- Closes the lower end of a drive housing inside a robot's mast. It carries a motor below and a standing shaft above.
- Datum: mast axis, plate's underside; mm.
- Housing: a skirt 102 outside, 88 inside, its end at z 6.5, with M3 threads at radius 47.5, 45 degrees off the axes. The mast's bore is 104.
- Shaft: 12 mm spigot on the axis; its foot rests at z 8, with M3 threads at radius 11, every 45 degrees from 90 to 270. It passes 34 N m, with no play allowed.
- Motor: 30 mm pilot, 4.5 mm holes on a 46 circle at 45 and 225 degrees. Its axis is at x 27.4 and must shift 0.7 each way to tighten a belt.
- Also passing: 5 mm rods at y ±47, and a sensor's lead, whose plug needs a 7 mm hole that a split cable bush then lines. A cable pillar with an M4 stud hangs at x -21.
- Volume: 200 a year.

Torque without play rules out relying on the foot's screws, so two pressed 4 mm dowels carry it, at radius 11. They stand 50 degrees either side of the x axis, so 2 × 11 × sin 50° = 16.85 mm apart, and the spigot, which has 0.03 mm of play, takes no share. Each takes 34 / 0.01685 = 2,018 N. Over 7 mm of depth that is 72 MPa on the aluminium, about a quarter of its yield of 275 MPa. Their holes are reamed through plate and shaft foot together, so the two stay a pair.

The plate is milled from 6061, 8 mm thick. Its edge is stepped: 1.5 mm enters the skirt's bore with 0.06 mm of play and centres the shaft, and the 102 mm rim takes the screws.

For the belt's tension the motor's opening is 31.6 mm, and M3 threads take screws that have play in the motor's 4.5 mm holes. That gives 0.75 mm each way without slots. The dowels stand on the motor's side, where 4 mm of metal remains to its opening.

CAD program (build123d, mm):

```python
"""Reach motor plate."""

import math
from collections import namedtuple
from build123d import *

CLIP_REACH = 13
MOTOR_PILOT = 30
MOTOR_CIRCLE = 46
SKIRT_D = 102
SKIRT_BORE = 88
SKIRT_SCREW_R = 47.5
ROD_R = 47
REACH_PLATE_T = 8
REACH_REBATE = 1.5
BELT_PLAY = 1.6
PLATE_WAY = (-30, 16)
SENSOR_WAY_D = 7
NECK_D = 12
SHOULDER_FOOT_R = 11
SHOULDER_DOWEL, SHOULDER_DOWEL_SIDE = (4, 12), 50
Form = namedtuple("Form", "pitch width back land tooth_r tooth_h mouth_r")
HTD_3M = Form(3, 9, 0.8, 0.38, 0.87, 1.17, 0.3)
LIFT_BELT, THETA_BELT, REACH_BELT = (78, 24, 24, HTD_3M), (90, 45, 30, HTD_3M), (43, 32, 16, HTD_3M)
COIL_R = 34
COIL_SCREW_R = COIL_R - CLIP_REACH
CLEAR = {2.5: 2.9, 3: 3.4, 4: 4.5, 5: 5.5, 6: 6.6}
LEAD_IN = 0.4
PRESS = 0.02
UP = (0, 0, 1)
ON, UNDER = (Align.CENTER, Align.CENTER, Align.MIN), (Align.CENTER, Align.CENTER, Align.MAX)


def polar(r, angle):
    return r * math.cos(math.radians(angle)), r * math.sin(math.radians(angle))


def ring(r, count, start=0):
    return [polar(r, start + 360 * k / count) for k in range(count)]


def shifted(points, dx, dy=0):
    return [(x + dx, y + dy) for x, y in points]


def facing(normal, points):
    """Places whose z points out of the work."""
    return [Location(Plane(origin=p, z_dir=normal)) for p in points]


def tops(points, z):
    return facing(UP, [(x, y, z) for x, y in points])


def drilled(places, d, depth):
    with Locations(*places):
        Cylinder(d / 2, depth, align=UNDER, mode=Mode.SUBTRACT)


def seat(places, d, depth):
    """A bore that fits, with its lead-in."""
    drilled(places, d, depth)
    with Locations(*places):
        Cone(d / 2, d / 2 + LEAD_IN, LEAD_IN, align=UNDER, mode=Mode.SUBTRACT)


def pitch_r(teeth, form=HTD_3M):
    return teeth * form.pitch / (2 * math.pi)


def wraps(wheels):
    """Upper half of a belt round wheels (x, y, pitch radius; negative on the belt's back): each wheel with its angles of arrival and leaving, and the free run after it."""
    angles, runs = [math.pi], []
    for (x0, y0, r0), (x1, y1, r1) in zip(wheels, wheels[1:]):
        span = math.hypot(x1 - x0, y1 - y0)
        angles.append(math.atan2(y1 - y0, x1 - x0) + math.acos((r0 - r1) / span))
        runs.append(math.sqrt(span**2 - (r0 - r1) ** 2))
    return list(zip(wheels, angles, angles[1:] + [0], runs + [0]))


def taut(belt, layout, slack, tight):
    """The setting between slack and tight at which the belt's length is used up."""
    for _ in range(40):
        middle = (slack + tight) / 2
        length = 2 * sum(r * (a - b) + run for (_, _, r), a, b, run in wraps(layout(belt, middle)))
        slack, tight = (middle, tight) if length < belt[0] * belt[3].pitch else (slack, middle)
    return round(middle, 2)


def two_wheels(belt, centres):
    return [(0, 0, pitch_r(belt[1])), (centres, 0, pitch_r(belt[2]))]


LIFT_CENTRES, THETA_CENTRES, REACH_CENTRES = (taut(belt, two_wheels, 20, 120) for belt in (LIFT_BELT, THETA_BELT, REACH_BELT))
MOTOR_HOLES = ring(MOTOR_CIRCLE / 2, 2, 45)
SHOULDER_FOOT_HOLES = [polar(SHOULDER_FOOT_R, angle) for angle in range(90, 271, 45)]
SHOULDER_DOWEL_HOLES = [polar(SHOULDER_FOOT_R, s * SHOULDER_DOWEL_SIDE) for s in (1, -1)]
SKIRT_HOLES = ring(SKIRT_SCREW_R, 4, 45)
ROD_HOLES = ring(ROD_R, 2, 90)
COIL_PILLAR_AT = (-COIL_SCREW_R, 0)

with BuildPart() as plate:
    Cylinder(SKIRT_D / 2, REACH_PLATE_T - REACH_REBATE, align=ON)
    Cylinder(SKIRT_BORE / 2 - 0.03, REACH_PLATE_T, align=ON)
    drilled(tops([(REACH_CENTRES, 0)], REACH_PLATE_T), MOTOR_PILOT + BELT_PLAY, REACH_PLATE_T)  # this play, and M3 screws in the motor's M4 holes, set the belt's tension
    drilled(tops(shifted(MOTOR_HOLES, REACH_CENTRES), REACH_PLATE_T), 3, REACH_PLATE_T)
    seat(tops([(0, 0)], REACH_PLATE_T), NECK_D, REACH_PLATE_T)
    drilled(tops(SKIRT_HOLES + SHOULDER_FOOT_HOLES, REACH_PLATE_T), CLEAR[3], REACH_PLATE_T)
    drilled(tops(SHOULDER_DOWEL_HOLES, REACH_PLATE_T), SHOULDER_DOWEL[0] - PRESS, REACH_PLATE_T)
    drilled(tops(ROD_HOLES, REACH_PLATE_T), CLEAR[5], REACH_PLATE_T)
    drilled(tops([PLATE_WAY], REACH_PLATE_T), SENSOR_WAY_D, REACH_PLATE_T)
    drilled(tops([COIL_PILLAR_AT], REACH_PLATE_T), 4, REACH_PLATE_T)

result = plate.part
```
